Every actuator needs a plate for its type, pressure limit and serial data, readable while it is mounted on a machine.

It goes on the front of a black anodised aluminium housing, a flat face 101.6 mm wide and 76.2 mm high with 0.4 mm broken edges. A breather plug lies on the vertical centreline, 17.5 mm above the middle; its hole is about 11 mm across at the mouth and must stay open. Only the part of the face below the middle is free. Nothing may be drilled there, because the rack runs behind that wall.

Expect oil mist and wiping with shop cleaners. There is no load. The actuator's width is limited, so it should add next to nothing. We need 800 a year.

With no holes allowed, the label has to stick on. Self-adhesive polyester film stands up to oil and wiping, and at 0.2 mm it hardly adds to the width.

The free area is the lower half of the face, about 38 mm high. A label 48 x 33 mm fits there between the middle line and the lower edge with nearly 5 mm to spare, and it stays 12 mm clear of the breather's hole. That leaves room for several lines of type and pressure data.

The corners have a 2 mm radius, since a sharp corner is the first to lift when the face is wiped. The outline is cut on a steel-rule die.

The part in build123d (millimetres):

```python
"""Label."""

from build123d import *

LABEL_W = 48
LABEL_H = 33
LABEL_T = 0.2
LABEL_R = 2

with BuildPart() as label:
    with BuildSketch():
        RectangleRounded(LABEL_W, LABEL_H, LABEL_R)
    extrude(amount=LABEL_T)

result = label.part
```
